A robot's elbow reducer has to sit concentric on its link, and both have only bores facing each other: this part centres one on the other. Taking the joint face as datum, the link's bore is 80 H7 and 4 mm deep, and the reducer's is 80 mm and 2.4 mm deep, with a thin flexing diaphragm at its bottom that must never be touched. Screws outside the bores carry the joint's 127 N m, the space inside holds grease, and 200 are needed a year.

The screws carry the torque, so the ring only has to locate. It is a plain ring turned from aluminium tube and parted off.

Its outside is 79.97 mm, which slides into both bores with 0.03 mm of play. Its height is 5.8 mm: 4 mm fill the link's bore, and 1.8 mm enter the reducer's. That leaves 0.6 mm to the diaphragm. A ring as high as both bores together, 6.4 mm, would touch it.

The ring is bonded into the link, so that it cannot creep across that 0.6 mm gap in service. The wall is 8 mm, thick enough to hold in a chuck without going out of round, and the 64 mm bore leaves the middle free for grease. All edges have 0.5 mm chamfers, which lead it into the bores and still leave 1.3 mm of full diameter in the reducer.

The model, in FreeCAD:

```python
"""Elbow pilot ring. z = 0 is its end in the reducer; the joint face lies at z = 1.8, and the link beyond it."""

import FreeCAD as App
import Part
from FreeCAD import Vector

SLIP = 0.03  # comes off a spigot that is centred in an H7 bore
LEAD_IN = 0.5

rim_w = 3
pilot_d = 80
DIAPHRAGM = 0.6
pilot_depth = rim_w - 2 * DIAPHRAGM
PILOT_RECESS, PILOT_WALL = 4, 8


def ring(outside, bore, low, high, edge=LEAD_IN):
    base = Vector(0, 0, low)
    body = Part.makeCylinder(outside / 2, high - low, base)
    body = body.cut(Part.makeCylinder(bore / 2, high - low, base))
    rims = [e for e in body.Edges if isinstance(e.Curve, Part.Circle)]
    return body.makeChamfer(edge, rims)


result = ring(pilot_d - SLIP, pilot_d - 2 * PILOT_WALL, 0, PILOT_RECESS + pilot_depth)
Part.show(result)
```
